This cover keeps spray off the chain that drives a panel-washing robot's roller, 200 a year. It closes on a 1 mm gasket against a plate 55 mm wide with round ends about two shaft axes 151.7 mm apart; from the roller's axis toward the motor's, the plate has M4 threads at 29 and 123 mm. The sprockets reach 20.4 mm and the chain 22.5 mm from each axis, its middle runs 7.7 mm and the shafts end 24.2 mm out from the squeezed gasket, an M5 jack screw must push a slide, whose underside starts 20.1 mm below the line of the axes, against the lower strand halfway along, and the roller's axis lies 20 to 36 degrees lower than the motor's and comes within 37 mm of the glass.

The plate gives the outline, 55 mm wide, which keeps the lowest edge 9 mm off the glass. With 3 mm walls the chain has 2 mm of room all round.

I mill the case from a 6061 block. It has no seam to leak, and its rim comes out flat for the gasket. The hollow is 25 mm deep, 0.8 mm more than the shafts need, and the floor brings the case to 28 mm.

The screws have to lie inside the outline, so two 13 mm posts stand between the chain's strands. They clear the sprockets by about 2 mm.

A 3 mm wall holds too little M5 thread for the jack screw. A boss inside the lower wall makes it 7 mm. A 3 mm hole at the roller's end, turned 20 degrees toward the ground, drains whatever gets in.

The part in CadQuery (millimetres):

```python
"""Chain case. z = 0 is its rim."""

import math
import cadquery as cq

CLEAR = {3: 3.4, 4: 4.5, 5: 5.5, 6: 6.6, 8: 9}  # ISO 273, medium
HEAD_TILT = 20
BEAM_L = 1116
BEAM_X = BEAM_L / 2
END_T = 10
CHAIN_PITCH = 9.525
CHAIN_SPAN = 16
CHAIN_X = 576.5
CHAIN_KINK = 8
MOTOR_U = CHAIN_SPAN * CHAIN_PITCH * (1 + math.cos(math.radians(CHAIN_KINK))) / 2
CASE_W, CASE_H, CASE_WALL, CASE_POST, CASE_SCREWS, GASKET_T = 55, 28, 3, 13, (29, 123), 1
CASE_X = BEAM_X + END_T + 0.8 * GASKET_T  # the gasket is squeezed by a fifth
CASE_BOSS, WEEP_D = (10, 4), 3  # radius and height of the boss for the slide's jack screw; a drain at the case's low end

CASE_SINK = (8, 4.5)
CASE_JACK = (MOTOR_U / 2, -CASE_W / 2, CHAIN_X - CASE_X)
CASE_WEEP = (0, -CASE_W / 2, CASE_H / 2)  # before its turn by HEAD_TILT


def case_hollow():
    """Leaves two posts for the screws, and a boss on the lower wall."""
    radius, high = CASE_BOSS
    wall = CASE_WALL - CASE_W / 2
    mid = MOTOR_U / 2
    # the boss runs into the wall through fillets of its own radius
    rise = 2 * radius - high
    run = math.sqrt((2 * radius) ** 2 - rise**2)
    blend = wall + radius - rise / 2
    return (
        cq.Workplane("XY")
        .moveTo(0, wall)
        .lineTo(mid - run, wall)
        .tangentArcPoint((mid - run / 2, blend), relative=False)
        .tangentArcPoint((mid + run / 2, blend), relative=False)
        .tangentArcPoint((mid + run, wall), relative=False)
        .lineTo(MOTOR_U, wall)
        .threePointArc((MOTOR_U - wall, 0), (MOTOR_U, -wall))
        .lineTo(0, -wall)
        .threePointArc((wall, 0), (0, wall))
        .close()
        .pushPoints([(u, 0) for u in CASE_SCREWS])
        .circle(CASE_POST / 2)
        .extrude(CASE_H - CASE_WALL)
    )


case = (
    cq.Workplane("XY")
    .center(MOTOR_U / 2, 0)
    .slot2D(MOTOR_U + CASE_W, CASE_W)
    .extrude(CASE_H)
    .faces(">Z")
    .edges()
    .chamfer(1)
    .cut(case_hollow())
)
case = (
    case.copyWorkplane(cq.Workplane("XY", origin=(0, 0, CASE_H)))
    .pushPoints([(u, 0) for u in CASE_SCREWS])
    .cboreHole(CLEAR[4], *CASE_SINK)
)

jack = cq.Workplane("XZ", origin=CASE_JACK).circle(5 / 2).extrude(-3 * CASE_WALL)
weep = (
    cq.Workplane("XZ", origin=CASE_WEEP)
    .circle(WEEP_D / 2)
    .extrude(-3 * CASE_WALL)
    .rotate((0, 0, 0), (0, 0, 1), -HEAD_TILT)
)

result = case.cut(jack).cut(weep)
```
